Two of these close round a filled woven sack and carry it from below.

- Datum: the jaw's hinge axis; x along it, y outward from the gripper's middle, z up.
- Sack: 50 kg, about 390 mm wide and 620 mm long. Held, its side lies near y = 65 and its belly sags to z = -310.
- Hinge: a 34 mm tube on the axis. Two 8 mm plates at x = ±92 join it to the jaw's inner face.
- End plates of the gripper, at x = ±164 to ±170, have lobes of 22 mm radius round the axis.
- The jaw swings outward by about 27° to let go.
- Load on each jaw: half of 100 kg, and 750 N of closing force at the lower edge, 228 mm below the axis.
- The sack's cloth must not be cut.
- Cement dust. 600 a year.

A sack has no edge to hold, so the jaw follows its side and turns in beneath it. One 5 mm sheet of S355, 490 mm long, is bent twice: 31° at a knee near y = 66, and 60° at the foot. That leaves a lip about 33 mm deep under the belly. The inside radius is 8 mm, and the lip's corners are rounded to 15 mm to spare the cloth.

That alone isn't enough. The laser leaves the sheet's edges square, and the loaded cloth bends over the lip and the jaw's ends and bulges into the holes, where square edges can cut it. So the outline is rounded to 2 mm on both faces, and the holes to 2 mm on the sack's side.

Nine 46 mm holes take about 0.6 kg off each jaw. The upper row has four, spaced so that the joining plates at x = ±92 land on solid sheet between them. The lower row has five. There 750 N × 56 mm and 490 N × 42 mm together bend a net width of 260 mm, which with its rounded edges gives 59 MPa.

The upper part tapers to 364 mm, from 4 mm above the knee's bend, so that the edges at the taper's corners are rounded on flat sheet. Its top edge starts 48 mm from the axis, outside the lobes.

Outline and holes are laser-cut flat, and their edges are rounded before bending. The lip is bent first and then the knee.

The model, in CadQuery:

```python
"""Jaw. A tapered shoulder with four holes, a cheek with five, and a round-cornered lip that goes under the sack."""

from math import atan2, degrees, dist, radians, tan
import cadquery as cq

JAW_LINE = [(34, -34), (66, -126), (46, -218), (14, -228)]  # outward and up from the shaft: top edge, knee, foot, lip
JAW_T, JAW_BEND_R, JAW_L, JAW_TOP_L, JAW_HOLE_D, JAW_HOLE_PITCH, JAW_HOLES, LIP_R = 5, 8, 490, 364, 46, 92, (4, 5), 15
EDGE_R = 2  # spares the cloth: the outline on both faces, the holes on the sack's side


def beside(line, offset):
    """The corners of a polyline that runs parallel to another, on its left."""
    ways = [(cq.Vector(*b) - cq.Vector(*a)).normalized() for a, b in zip(line, line[1:])]
    lefts = [cq.Vector(-w.y, w.x) for w in ways]
    corners = [cq.Vector(*p) + (a + b) * (offset / (1 + a.dot(b))) for p, a, b in zip(line, lefts[:1] + lefts, lefts + lefts[-1:])]
    return [(c.x, c.y) for c in corners]


def turn_at(line, i):
    """Degrees by which a polyline turns left at a corner."""
    (x0, y0), (x1, y1), (x2, y2) = line[i - 1:i + 2]
    return (degrees(atan2(y2 - y1, x2 - x1) - atan2(y1 - y0, x1 - x0)) + 180) % 360 - 180


def folded_sheet(line, t, length, radius):
    """Sheet folded along a centre line in Y and Z, with the given inside radius."""
    left, right = beside(line, t / 2), beside(line, -t / 2)
    sheet = cq.Workplane("YZ", origin=(-length / 2, 0, 0)).polyline(right + left[::-1]).close().extrude(length)
    for i in range(1, len(line) - 1):
        inner, outer = (left[i], right[i]) if turn_at(line, i) > 0 else (right[i], left[i])
        sheet = sheet.edges(cq.selectors.NearestToPointSelector((0, *inner))).fillet(radius)
        sheet = sheet.edges(cq.selectors.NearestToPointSelector((0, *outer))).fillet(radius + t)
    return sheet


def facet(line, i):
    """The middle plane of one flat of a sheet that is folded in Y and Z: x along X, y from corner i to the next."""
    (y0, z0), (y1, z1) = line[i:i + 2]
    return cq.Plane(origin=(0, y0, z0), xDir=(1, 0, 0), normal=(0, z0 - z1, y1 - y0))


shoulder = dist(*JAW_LINE[:2]) - (JAW_BEND_R + JAW_T / 2) * tan(radians(abs(turn_at(JAW_LINE, 1)) / 2)) - 2 * EDGE_R  # the taper ends short of the bend
taper = (
    cq.Workplane(facet(JAW_LINE, 0))
    .workplane(offset=-JAW_T)
    .polyline([(JAW_TOP_L / 2, 0), (JAW_L / 2, 0), (JAW_L / 2, shoulder)])
    .close()
    .extrude(2 * JAW_T)
)
part = folded_sheet(JAW_LINE, JAW_T, JAW_L, JAW_BEND_R).cut(taper).cut(taper.mirror("YZ"))

# The round corners of the lip
part = part.faces("<Y").edges().filter(lambda e: e.Length() < 2 * JAW_T).fillet(LIP_R)

# The outline is every edge but those through the sheet, as long as it is thick, and the bend lines, as long as the jaw
part = part.edges().filter(lambda e: round(e.Length(), 3) not in (JAW_T, JAW_L)).fillet(EDGE_R)

for i, count in enumerate(JAW_HOLES):
    flat = facet(JAW_LINE, i)
    holes = (
        cq.Workplane(flat)
        .workplane(offset=-JAW_T)
        .center(0, dist(*JAW_LINE[i:i + 2]) / 2)
        .rarray(JAW_HOLE_PITCH, 1, count, 1)
        .circle(JAW_HOLE_D / 2)
        .extrude(2 * JAW_T)
    )
    part = part.cut(holes)
    rims = [
        edge for edge in part.edges("%CIRCLE").vals()
        if abs(flat.toLocalCoords(edge.positionAt(0.5)).z + JAW_T / 2) < 0.01
    ]
    part = part.newObject(rims).fillet(EDGE_R)  # those on the sack's side

result = part
```
